- Job: join the pull rod of a robot's spring balancer to a pin on the swinging arm.
- Datum: the pin's centre, in the middle of a fork 60 mm wide.
- On the pin sits a spherical roller bearing, 40 × 80 × 23 mm, centred in the fork. A 50 × 80 × 8 shaft seal goes on one side of it and a 50 × 72 × 8 on the other.
- The rod comes in square to the pin. Its 45 mm shoulder stands 184 mm from the pin's centre. Beyond that it has an M36 × 3 thread, 48 mm long overall, with a 31.5 mm relief over the first 12 mm.
- The rod must seat hard on its shoulder and then not unscrew, at whatever angle it ends up.
- Pull of 18 to 28 kN, varying with every swing of the arm.
- The bearing runs in grease; weld dust outside.
- Yearly need: 400.

A ring on a long shank, 400 times a year, suits a sand casting in ductile iron with the bearing hole cored. It is 54 mm thick, which leaves 3 mm on each side in the fork.

The bearing enters an 80 mm bore from one side, against a shoulder where the bore narrows to 72. A circlip holds it. The two diameters are also the seats of the two seals. The ring's outside radius is 54 mm, so 28 kN over about 1,630 mm² beside the bearing gives 17 MPa.

The shank is 56 × 54 mm, with at least 9 mm of iron beside the thread. The thread is 54 mm deep, 6 more than the rod's, so the rod seats on its shoulder and not on the bottom. Two M6 set screws, 8.5 mm from the end, then press into the rod's relief. They lock it at any angle and don't touch the thread. An M10 × 1 port on the crown is for grease.

CAD program (CadQuery, mm):

```python
"""Rod eye."""

import math
import cadquery as cq

LEAD_IN = 0.5
CIRCLIPS = {80: (2.5, 83.5, 2.65)}  # thickness, groove, its width; DIN 472 in bores
BEARINGS = {"22208": (40, 80, 23)}  # ISO 15
ROD_THREAD = 36
ROD_PITCH = 3
ROD_ENDS = (80, 48)
EYE_R, EYE_T, EYE_SHANK = 54, 54, 184
LOCK_SCREW, LOCK_SCREW_Z = (6, 10), 8.5 - EYE_SHANK

SHANK_X, NECK_Y = 28, -62

# Where the flanks of the neck touch the round of the eye
touch = math.atan2(NECK_Y, SHANK_X) + math.acos(EYE_R / math.hypot(SHANK_X, NECK_Y))
touch_x, touch_y = EYE_R * math.cos(touch), EYE_R * math.sin(touch)

body = (
    cq.Workplane("XY", origin=(0, 0, -EYE_T / 2))
    .moveTo(-touch_x, touch_y)
    .lineTo(-SHANK_X, NECK_Y)
    .lineTo(-SHANK_X, -EYE_SHANK)
    .lineTo(SHANK_X, -EYE_SHANK)
    .lineTo(SHANK_X, NECK_Y)
    .lineTo(touch_x, touch_y)
    .threePointArc((0, EYE_R), (-touch_x, touch_y))
    .close()
    .extrude(EYE_T)
)
body = body.edges("|Z").filter(lambda e: abs(e.Center().y - NECK_Y) < 0.1).fillet(24)
body = body.edges("|Z").filter(lambda e: abs(e.Center().y + EYE_SHANK) < 0.1).fillet(3)

# Bearing seat with its lead-in, circlip groove and shoulder
seat_r, half_width = BEARINGS["22208"][1] / 2, BEARINGS["22208"][2] / 2
groove_r, groove_width = CIRCLIPS[80][1] / 2, CIRCLIPS[80][2]
bore = (
    cq.Workplane("XZ")
    .polyline([
        (0, EYE_T / 2),
        (seat_r + LEAD_IN, EYE_T / 2),
        (seat_r, EYE_T / 2 - LEAD_IN),
        (seat_r, half_width + groove_width),
        (groove_r, half_width + groove_width),
        (groove_r, half_width),
        (seat_r, half_width),
        (seat_r, -half_width),
        (36, -half_width),
        (36, -EYE_T / 2),
        (0, -EYE_T / 2),
    ])
    .close()
    .revolve(360, (0, 0, 0), (0, 1, 0))
)

# Rod thread and its core hole
thread_depth = ROD_ENDS[1] + 6
shank_end = cq.Workplane("XZ", origin=(0, -EYE_SHANK, 0))
rod_thread = shank_end.circle(ROD_THREAD / 2).extrude(-thread_depth)
rod_core = shank_end.circle((ROD_THREAD - ROD_PITCH) / 2).extrude(-(thread_depth + 3 * ROD_PITCH))

# M10 x 1 port for a flush plug, for grease
eye_top = cq.Workplane("XZ", origin=(0, EYE_R, 0))
plug_port = (
    eye_top.circle(10 / 2).extrude(9)
    .union(eye_top.circle(9 / 2).extrude(12))
    .union(eye_top.circle(7 / 2).extrude(15))
)

# Lock screws, from both sides into the rod thread
lock_screws = (
    cq.Workplane("XY", origin=(0, LOCK_SCREW_Z, 0))
    .circle(LOCK_SCREW[0] / 2)
    .extrude(EYE_T / 2, both=True)
)

result = body.cut(bore).cut(rod_thread).cut(rod_core).cut(plug_port).cut(lock_screws)
```
